- Where it sits: on the outside of a hammer bracket's cheek, round one of the bracket's two pivot pins.
- Cheek: 25 mm plate, rounded to 82 mm radius about the pin.
- Rib: 20 mm thick, upright on the cheek's outer face below the pin. Its top comes up to 70 mm from the pin's axis.
- Pin: 65 mm nominal. It stands still in the bracket and is slid in from this side. Its end lies 35 mm outside the cheek's outer face, with a grease nipple that must stay accessible.
- The pin is locked at its far end, so nothing needs to hold it here.
- Load: up to 265 kN on the pin, shared by two cheeks, with reversals and hammering.
- Both cheeks' bores must line up after welding.
- Annual need: 80.

The cheek alone is too narrow a seat. Half the pin's load, 132 kN, on 65 x 25 mm is 81 MPa, and it reverses under hammer blows. A boss 30 mm thick, less a 1 mm chamfer at each end of its bore, makes the seat 53 mm long and brings the pressure down to 38 MPa.

At 30 mm thick it also leaves the pin 5 mm proud, so the nipple stays clear.

The outside is 140 mm. It just meets the rib's top. On the cheek's 82 mm lobe it leaves a 12 mm ledge for the fillet weld, which runs round from one side of the rib to the other.

I turn it from S355 hollow bar, which welds well to the cheek. The 65 mm bore is finished in line through both cheeks after welding. A 3 mm chamfer breaks the outer edge, and 1 mm at the bore leads the pin in.

The model, in CadQuery:

```python
"""Bracket boss."""

import cadquery as cq

LINK_PIVOT_PIN = 65
BRACKET_BOSS_D = 140
BRACKET_BOSS_T = 30
outside = BRACKET_BOSS_D
bore = LINK_PIVOT_PIN
thickness = BRACKET_BOSS_T

result = (
    cq.Workplane("XY")
    .circle(outside / 2)
    .extrude(thickness)
    .faces(">Z")
    .edges()
    .chamfer(3)
    .faces(">Z")
    .workplane()
    .hole(bore)
    .edges("%CIRCLE")
    .edges(cq.selectors.RadiusNthSelector(0))
    .chamfer(1)
)
```
